This block carries a micrometer head and shifts it by piezo. Heights are from the head's axis.
- Hold a Ø9.5 stem at the front, locked by an M3 side screw tangent to it.
- A 5 × 5 × 18 mm stack gives 18 µm; the head must advance at least 20 µm, parallel and without play.
- Keep the stack squeezed with about 110 N; thrust peaks at 210 N.
- The stack unit (Ø7.8) measures 21.3 mm from its front to a Ø9.4 × 2 flange, clamped on a shoulder by an M10 × 0.5 ring reaching 5.2 mm. An M2.5 × 0.2 screw pushes its front.
- Tip load: 20 N rearward, 5 N sideways, 22 mm ahead.
- Mounting: M2.5 cap screws from either flank, 26 mm apart, 23.05 mm below the axis, on a plate 7.5 mm from it; or M2.5 screws from below, 15 mm apart.
- A Ø14 thimble turns behind the stem's seat.
- -20 to 80 °C; 500 a year.

The head needs more travel than the stack gives, and no play, so the block is a lever that bends. Slots 0.4 mm wide leave four webs 0.5 mm thick, with hinge centres 8.6 mm apart. The stack pushes the front link halfway between them, and the lug moves about twice as far.

The bent webs also supply the squeeze, so the steel must be strong: 17-4PH, milled soft, aged to H900 and wire-cut last so that no cutter loads the webs. A 2 mm hole lets the wire in.

The stack's bore is 8.2 mm and lies 14 mm below the head. It ends 3 mm from the front face, which leaves the link that takes the preload screw. A 7 mm deep counterbore in the rear post gives the flange its shoulder.

The base is 15 mm wide and the moving bar 13 mm, so the bar clears the plate by 1 mm. The bar's top is 7.5 mm below the axis, 0.5 mm under the thimble.

The model, in CadQuery:

```python
"""Body: x from the front face, y up from the underside, z from the middle plane. The head's axis is at y = 26.3."""

import math
import cadquery as cq

REARWARD, FORWARD = (1, 0, 0), (-1, 0, 0)
body_len, body_w = 32, 13
base_h, base_w = 6.5, 15  # screwed down on either side, it keeps the knurl 0.5 off the plate
stack_y = 12.3
head_y = 26.3
bar_h, lug_h = stack_y + body_w / 2, 32.5
lug_len, top_chamfer = 6.5, 0.8
mount_pitch, mount_d, cbore_d, cbore_depth = 26, 2.9, 5.3, 3.5  # for ISO 4762 M2.5, from either side
foot_pitch, foot_thread, foot_depth, foot_csk = 15, 2.5, 4, 2.9  # ISO metric M2.5
mounts = [((body_len + s * mount_pitch) / 2, base_h / 2) for s in (-1, 1)]
feet_x = [(body_len + s * foot_pitch) / 2 for s in (-1, 1)]
slot_w, web, start_hole_d = 0.4, 0.5, 2
flexure_len, fork_pitch = 22.5, 11.2
knee_rise, tip_rise = 3.7, 4.9
flexure_x = flexure_len / 2
tip_reach = flexure_x - web - slot_w / 2
cross_x = flexure_len + slot_w / 2
slots = [
    [(flexure_x, stack_y), (flexure_x + sx * fork_pitch / 2, stack_y),
     (flexure_x + sx * tip_reach, stack_y + sy * knee_rise), (flexure_x + sx * tip_reach, stack_y + sy * tip_rise)]
    for sx in (-1, 1) for sy in (-1, 1)
] + [[(cross_x, stack_y - tip_rise), (cross_x, bar_h + 1)]]
plug_thread = 10
screw_thread = 3
pitch, foot_thread_pitch = 0.5, 0.45
chip_room, drill_point = 1.5, 140  # drilled beyond a blind thread
tap_room = 0.8
edge = 0.2  # broken edges
preload_thread = 2.5
link_t = 3
stack_bore = 8.2
post_depth = 7
plug_tap_depth = post_depth - tap_room
stem_d = 9.5
clamp_at = (lug_len / 2, head_y - stem_d / 2)
clamp_depth = 6


def hole(at, way, d, depth, point=180):
    """A hole of full diameter to its depth, ending flat or in the drill's point."""
    across = cq.Plane(at, normal=way).xDir
    tip = depth + d / 2 / math.tan(math.radians(point / 2))
    return (
        cq.Workplane(cq.Plane(at, xDir=way, normal=across))
        .polyline([(0, 0), (tip, 0), (depth, d / 2), (0, d / 2)])
        .close()
        .revolve(360, (0, 0), (1, 0))
    )


def tapped_hole(at, way, d, depth, thread_pitch=pitch):
    drilled = hole(at, way, d - thread_pitch, depth + chip_room, drill_point)
    return drilled.union(hole(at, way, d, depth))


def countersink(at, way, d):
    """A 90 degree cone, d across at its mouth."""
    return cq.Solid.makeCone(d / 2, 0, d / 2, cq.Vector(*at), cq.Vector(*way))


body = cq.Workplane("XY").box(body_len, base_h, base_w, centered=(False, False, True))
for height, length in ((bar_h, body_len), (lug_h, lug_len)):
    body = body.union(
        cq.Workplane("XY")
        .box(length, height, body_w, centered=(False, False, True))
        .edges("|X and >Y")
        .chamfer(top_chamfer)
    )

# Mounting holes
for x, y in mounts:
    body = body.cut(hole((x, y, base_w / 2), (0, 0, -1), mount_d, base_w))
    for side in (-1, 1):
        body = body.cut(hole((x, y, side * base_w / 2), (0, 0, -side), cbore_d, cbore_depth))
for x in feet_x:
    body = body.cut(tapped_hole((x, 0, 0), (0, 1, 0), foot_thread, foot_depth, foot_thread_pitch))
    body = body.cut(countersink((x, 0, 0), (0, 1, 0), foot_csk))

# Seat of the micrometer head, and its screw
body = body.cut(hole((0, head_y, 0), REARWARD, stem_d, lug_len))
body = body.cut(tapped_hole((*clamp_at, body_w / 2), (0, 0, -1), screw_thread, clamp_depth))

# Room for the stack, with the threads of the plug and the preload screw
body = body.cut(hole((body_len, stack_y, 0), FORWARD, stack_bore, body_len - link_t))
body = body.cut(hole((body_len, stack_y, 0), FORWARD, plug_thread - pitch, post_depth))
body = body.cut(hole((body_len, stack_y, 0), FORWARD, plug_thread, plug_tap_depth))
body = body.cut(countersink((body_len, stack_y, 0), FORWARD, plug_thread + edge))
body = body.cut(hole((0, stack_y, 0), REARWARD, preload_thread, link_t))
body = body.cut(countersink((0, stack_y, 0), REARWARD, foot_csk))

# Wire-cut slots and their start hole
wire_cut = cq.Sketch().push([(flexure_x, stack_y)]).circle(start_hole_d / 2)
for path in slots:
    for (ax, ay), (bx, by) in zip(path, path[1:]):
        wire_cut = wire_cut.push([((ax + bx) / 2, (ay + by) / 2)]).slot(
            math.hypot(bx - ax, by - ay), slot_w, math.degrees(math.atan2(by - ay, bx - ax))
        )
wire_cut = wire_cut.reset().clean()
body = body.cut(cq.Workplane("XY", origin=(0, 0, -base_w)).placeSketch(wire_cut).extrude(2 * base_w))

result = body
```
